A motor's brake ends 12.5 mm in front of a seat on which a magnetic angle encoder is mounted, and its stray field must be kept from the sensor by a part clamped between seat and encoder. The seat is a 51.5 mm recess, the encoder's plastic base is 51.3 mm across, and three M2.5 screws pass through on a 42 mm circle at 90, 205 and 330° about the shaft's axis. During assembly the part goes over a 14 mm hub already on the shaft, which later turns close behind it at up to 6000 rpm; the space is closed and dry, at up to 85 °C, and 10,000 are needed yearly.

Soft steel gives the stray field an easier path than the air towards the sensor, so a flat disc of DC01 does the job. It is blanked from 0.91 mm strip in one stroke of a compound die, outline and holes together, which keeps them true to each other. Zinc plating guards it from rust.

The disc is 51 mm across, 0.25 mm clear of the recess all round. Its middle hole is 15 mm, which passes the 14 mm hub with 0.5 mm to spare on each side; a larger one would let more field through. Three 2.9 mm holes take the encoder's own screws, so it needs no fastening of its own. Their uneven spacing lines it up with the base above.

CAD program (FreeCAD, mm):

```python
"""Magnetic screen."""

import FreeCAD as App
import Part
from FreeCAD import Vector
import math

CLEARANCE = {2: 2.4, 2.5: 2.9, 3: 3.4}
CARRIER_SCREW_CIRCLE_D, CARRIER_SCREW_ANGLES = 42, (90, 205, 330)  # uneven, so that the carrier fits one way
SCREEN_D, SCREEN_BORE_D, SCREEN_T = 51, 15, 0.91


def turned(x, y, degrees):
    c, s = math.cos(math.radians(degrees)), math.sin(math.radians(degrees))
    return x * c - y * s, x * s + y * c


CARRIER_SCREWS = [turned(CARRIER_SCREW_CIRCLE_D / 2, 0, angle) for angle in CARRIER_SCREW_ANGLES]

screen = Part.makeCylinder(SCREEN_D / 2, SCREEN_T)
screen = screen.cut(Part.makeCylinder(SCREEN_BORE_D / 2, SCREEN_T + 2, Vector(0, 0, -1)))
for x, y in CARRIER_SCREWS:
    screen = screen.cut(Part.makeCylinder(CLEARANCE[2.5] / 2, SCREEN_T + 2, Vector(x, y, -1)))

result = screen
Part.show(result)
```
